- Closes the rear end of a servo actuator over its encoder and carries the signal receptacle.
- Datum: the joint face, z = 0, rearward positive; x across, y up from the main axis.
- Housing in front: 86 wide, 88 high, 7 mm corner chamfers, with a 66 mm bore 5 mm deep. M4 threads at (-37, -23), (23, -37), (37, 23) and (-23, 37).
- Inside: encoder and ears within 60 mm diameter; plugs and cable loop reach z = 23.5.
- Receptacle: on the top at y = 44, centre x = 22, z = 13. Flange 25 mm square, with its own O-ring; four M2.5 screws on a 19.8 mm square; leads need a 16 mm hole.
- No load but handling and robot shaking. IP65, weld spatter.
- 400 a year; the cover may reach at most 29 mm behind the joint.

At 400 a year a casting tool is hard to justify, so the cover is milled from 6061 billet, and its spigot and room are turned. Metal also stands up to spatter.

It follows the housing's 86 x 88 mm outline and is 29 mm long. A 60.6 mm room reaches z = 26, which clears the cable loop by 2.5 mm and leaves a 3 mm end wall. A 4 mm spigot enters the housing's bore and carries an O-ring groove, so the joint closes metal to metal.

The screw heads sit at z = 18: three in notches open to the sides, the fourth on a corner cut away at 30 degrees. A driver reaches all four from behind. The slope leaves the side at y = 20 and passes 4.72 mm from the fourth screw's axis, which gives the 7 mm head 1.2 mm of room. From y = 21.5 it would pass at 3.42 mm, and the head, which needs 3.5 mm, would foul it by 0.08 mm. The top stays flat under the receptacle's O-ring. A 16 mm hole leads down into the room, and the four M2.5 threads are blind.

CAD program (FreeCAD, mm):

```python
"""Encoder cover."""

import math
import FreeCAD as App
import Part
from FreeCAD import Vector

BASIC_LENGTH = 320
EDGE = 0.5
SEAM = 0.4
SLIP = 0.04
GROOVE_W = 2
GROOVE_DEEP = 1.15
PITCH = {2.5: 0.45, 3: 0.5, 4: 0.7, 6: 1, 8: 1.25}
CLEARANCE = {2.5: 2.9, 3: 3.4, 4: 4.5, 6: 6.6, 8: 9}
TAPPED = {2.5: (6.3, 7.2), 3: (6, 7), 4: (8.5, 10)}  # blind holes: thread and core depth
CAP_SHOULDER = -36
BEARING_HOUSING_L, STATOR_HOUSING_L, REAR_HOUSING_L, ENCODER_HOUSING_L = 31.5, 154.5, 42, 27
STATOR_HOUSING_AT = BEARING_HOUSING_L
REAR_HOUSING_AT = STATOR_HOUSING_AT + STATOR_HOUSING_L
ENCODER_HOUSING_AT = REAR_HOUSING_AT + REAR_HOUSING_L
COVER_AT = ENCODER_HOUSING_AT + ENCODER_HOUSING_L
COVER_L = CAP_SHOULDER + BASIC_LENGTH - COVER_AT
DECK_Y = 44
PAD_X = 43
END_SPIGOT_D = 66
END_SPIGOT_L = 4
SIGNAL_PLUG = (13, 22)
PLUG_HOLE_D, PLUG_SCREW = 16, 9.9  # M23 receptacle: flange 25, screws on a 19.8 square
PLUG_SCREWS = [(x, y) for x in (-PLUG_SCREW, PLUG_SCREW) for y in (-PLUG_SCREW, PLUG_SCREW)]
BOX_CHAMFER, NOTCH_W, NOTCH_FLOOR, NOTCH_R = 7, 12, 18, 4
BOX_SCREW_OUT, BOX_SCREW_SIDE = 37, 23
HOUSING_SCREWS = [(-BOX_SCREW_OUT, BOX_SCREW_SIDE), (BOX_SCREW_SIDE, BOX_SCREW_OUT), (BOX_SCREW_OUT, -BOX_SCREW_SIDE), (-BOX_SCREW_SIDE, -BOX_SCREW_OUT)]
COVER_SCREWS = [(x, -y) for x, y in HOUSING_SCREWS]
SLANT_Y, SLANT_ANGLE = 20, 30  # the slope leaves the side low enough to clear a 7 mm screw head
END_ROOM_R, COVER_WALL = 30.3, 3
END_GROOVE = (END_SPIGOT_D / 2 - GROOVE_DEEP, END_SPIGOT_D / 2, -0.6 - GROOVE_W, -0.6)
SIGNAL_HOLE_DEEP = 30


def outline(points, z=0):
    """A face through (x, y), at height z."""
    corners = [Vector(x, y, z) for x, y in points]
    return Part.Face(Part.makePolygon([*corners, corners[0]]))


def band(r0, r1, z0, z1):
    """A ring or a groove."""
    outer = Part.makeCylinder(r1, z1 - z0, Vector(0, 0, z0))
    return outer.cut(Part.makeCylinder(r0, z1 - z0, Vector(0, 0, z0)))


def drilled(d, depth, point=140):
    """A drilled hole, from z = 0 down to depth, with the drill's point below."""
    tip = d / 2 / math.tan(math.radians(point / 2))
    core = Part.makeCylinder(d / 2, depth, Vector(0, 0, -depth))
    return core.fuse(Part.makeCone(0, d / 2, tip, Vector(0, 0, -depth - tip)))


def tapped(d, thread, depth, point=140):
    """A blind tapped hole from z = 0 down: the thread at its major diameter, the core drilled to depth."""
    major = Part.makeCylinder(d / 2, thread, Vector(0, 0, -thread))
    return drilled(d - PITCH[d], depth, point).fuse(major).removeSplitter()


def facing(origin, way):
    """The place of a hole or a screw whose head looks along way."""
    return App.Placement(origin, App.Rotation(Vector(0, 0, 1), way))


def box_profile():
    x, y = PAD_X - BOX_CHAMFER, DECK_Y - BOX_CHAMFER
    return outline([(PAD_X, -y), (PAD_X, y), (x, DECK_Y), (-x, DECK_Y), (-PAD_X, y), (-PAD_X, -y), (-x, -DECK_Y), (x, -DECK_Y)])


def notches(screws):
    """Recesses for screw heads, open to the nearest side."""
    recesses = []
    for x, y in screws:
        out = (math.copysign(NOTCH_W / 2, x), 0) if abs(x) > abs(y) else (0, math.copysign(NOTCH_W / 2, y))
        w, h = NOTCH_W + 2 * abs(out[0]), NOTCH_W + 2 * abs(out[1])
        recess = Part.makeBox(w, h, COVER_L, Vector(x + out[0] - w / 2, y + out[1] - h / 2, NOTCH_FLOOR))
        recesses.append(recess.makeFillet(NOTCH_R, [e for e in recess.Edges if e.BoundBox.ZLength > 1]))
    return recesses


def cover_slant(reach=2):
    """The corner that is cut away behind the near upper screw, reaching so far past the cover."""
    x0, x1 = -PAD_X - reach, reach
    rise = math.tan(math.radians(SLANT_ANGLE))
    corner = outline([(x0, SLANT_Y + (x0 + PAD_X) * rise), (x1, SLANT_Y + (x1 + PAD_X) * rise), (x1, DECK_Y + 3 + reach), (x0, DECK_Y + 3 + reach)], NOTCH_FLOOR)
    return corner.extrude(Vector(0, 0, COVER_L))


NOTCHED_COVER_SCREWS = [(x, y) for x, y in COVER_SCREWS if (x, y) != (-BOX_SCREW_SIDE, BOX_SCREW_OUT)]

cover = box_profile().extrude(Vector(0, 0, COVER_L))
cover = cover.makeChamfer(SEAM, [e for e in cover.Edges if e.CenterOfMass.z < 0.001])

spigot_r = (END_SPIGOT_D - SLIP) / 2
spigot = Part.makeCylinder(spigot_r, END_SPIGOT_L - EDGE, Vector(0, 0, EDGE - END_SPIGOT_L))
spigot_edge = Part.makeCone(spigot_r - EDGE, spigot_r, EDGE, Vector(0, 0, -END_SPIGOT_L))
cover = cover.multiFuse([spigot, spigot_edge]).removeSplitter()

cover = cover.cut(Part.makeCylinder(END_ROOM_R, END_SPIGOT_L + COVER_L - COVER_WALL, Vector(0, 0, -END_SPIGOT_L)))
cover = cover.cut(band(*END_GROOVE))

for recess in (cover_slant(), *notches(NOTCHED_COVER_SCREWS)):
    cover = cover.cut(recess)
for x, y in COVER_SCREWS:
    cover = cover.cut(Part.makeCylinder(CLEARANCE[4] / 2, COVER_L, Vector(x, y, 0)))

plug = facing(Vector(SIGNAL_PLUG[1], DECK_Y, SIGNAL_PLUG[0]), Vector(0, 1, 0))
plug_hole = Part.makeCylinder(PLUG_HOLE_D / 2, SIGNAL_HOLE_DEEP, Vector(0, 0, -SIGNAL_HOLE_DEEP))
cover = cover.cut(plug_hole.transformed(plug.toMatrix()))
for x, y in PLUG_SCREWS:
    screw_hole = tapped(2.5, *TAPPED[2.5]).translated(Vector(x, y, 0))
    cover = cover.cut(screw_hole.transformed(plug.toMatrix()))

result = cover.removeSplitter()
Part.show(result)
```
